People overfill tanks. On this robot two tank necks come up right beside the electronics, so we want a basin round them.

Datum: the roof plate's upper face, on the axis of the round neck; y runs backward.
- Round neck: 116 across, 122 over its thread, rim at 90. Second neck: 204 × 132 with 62 corners, middle at y 174, rim at 76.
- Electronics on the plate stand up to 42 high.
- Above, the basin meets the flat underside of an ABS cover at 103. The cover's opening reaches x ±128 and y −157 to 254. Posts leave 272 across.
- A tap may pour in 15 l/min. The way down to a drain is at x −104, y 74; its collar, 36 across and 32 inside, stands in the basin's floor.
- Two cables, 3 and 8 mm thick, must enter from the sides at y 45.

1,000 a year.

This is a shallow open tray, 270 × 441, which is what vacuum forming does cheaply at 1,000 a year. It is 3 mm ABS, so it can be glued to the cover above. Its rim lies outside the cover's opening all round.

The floor's underside is at 48, 6 over the tallest electronics, and its upper face at 51. The lower neck thus stands 25 above the floor. At 15 l/min, water runs into the 36 mm drain hole, 32 inside its collar, about 13 deep (weir formula), well below that rim.

The walls lean 3° and meet the floor in a radius of 8 outside and 5 inside, to leave the tool and wipe clean. The holes round both necks are 5 larger all round, which leaves room for tank tolerances and soft seals. The round neck's thread stands out 3, and passes its hole with 2 to spare all round. The cable glands sit in the side walls with their middles at 84, far above the water. All openings are routed.

CAD program (CadQuery, mm):

```python
"""Fill well. Parts wet from dry: it hangs under the cover's opening, is sealed round both necks, and drains to the floor.

The brief's datum lies at (0, -225, 892) here; the axes run the same way."""

import math
import cadquery as cq

SIDES = (1, -1)  # the robot's left, then its right
WALL = 3
TOP_Z = 1010
PANEL_T = 5
GASKET_GAP = 7
LEDGE_Z = TOP_Z - PANEL_T - GASKET_GAP
WELL_OUTLINE = [(70, -401), (135, -328), (135, -53), (109, 11), (58, 40)]  # the fill well's rim lies under the cover's flat underside all round
WELL_Z, WELL_R, WELL_DRAFT = 943, 8, 3  # its floor
WELL_WAY = (-180, 976)
GLANDS = {"Aerial gland": (12, 3), "Loom gland": (20, 8)}  # thread, at pitch 1.5, and the cable in it
TANK_Y = (-250, -28)
TANK_NECK = (116, 514)
NECK_OFF = 25
MANHOLE_OFF = -23
NECKS_AT = [(0, TANK_Y[0] + NECK_OFF), (0, TANK_Y[1] + MANHOLE_OFF)]
MANHOLE = (204, 132, 62)
WELL_DRAIN_AT = (-104, -151)
WELL_DRAIN_D = 36
GLUE_LINE = 0.15


def slope(degrees):
    return math.tan(math.radians(degrees))


def hole(place, d, depth=40):
    """A round hole, so deep, from this place down its own z axis."""
    return cq.Workplane(place).workplane(offset=1).circle(d / 2).extrude(-depth - 1)


def plan(half, radius):
    """A symmetric outline with round corners, from its left half."""
    points = [*half, *[(-x, y) for x, y in reversed(half)]]
    outline = cq.Wire.makePolygon([(x, y, 0) for x, y in points], close=True)
    return outline.fillet2D(radius, outline.Vertices())


WELL_TOP, WELL_LEAN = LEDGE_Z - WALL - GLUE_LINE, slope(WELL_DRAFT)
WELL_GLANDS = [
    cq.Plane(
        origin=(s * (WELL_OUTLINE[1][0] - (WELL_TOP - WELL_WAY[1]) * WELL_LEAN), *WELL_WAY),
        normal=(s, 0, -WELL_LEAN),
    )
    for s in SIDES
]


def well_body(inset=0):
    outline = plan(WELL_OUTLINE, 30)
    if inset:
        outline = outline.offset2D(-inset)[0]
    return (
        cq.Workplane("XY")
        .add(outline.translate(cq.Vector(0, 0, WELL_TOP)))
        .toPending()
        .extrude(WELL_Z - WALL + inset - WELL_TOP, taper=WELL_DRAFT)
        .faces("<Z")
        .edges()
        .fillet(WELL_R - inset)
    )


def smaller(size, by):
    width, height, corner = size
    return width - 2 * by, height - 2 * by, corner - by


NECK_R = 5
NECK_HOLE = TANK_NECK[0] + 10


def manhole(grow=0):
    """The opening for the second neck, or one so far outside it."""
    width, height, corner = smaller(MANHOLE, -grow)
    return cq.Workplane("XY").box(width, height, 10).edges("|Z").fillet(corner)


well = (
    well_body()
    .cut(well_body(WALL))
    .cut(hole(cq.Plane(origin=(*NECKS_AT[0], WELL_Z)), NECK_HOLE))
    .cut(manhole(NECK_R).translate((*NECKS_AT[1], WELL_Z)))
    .cut(hole(cq.Plane(origin=(*WELL_DRAIN_AT, WELL_Z)), WELL_DRAIN_D))
)
for place, (d, _) in zip(WELL_GLANDS, GLANDS.values()):
    well = well.cut(hole(place, d + 0.5, 8))

result = well
```
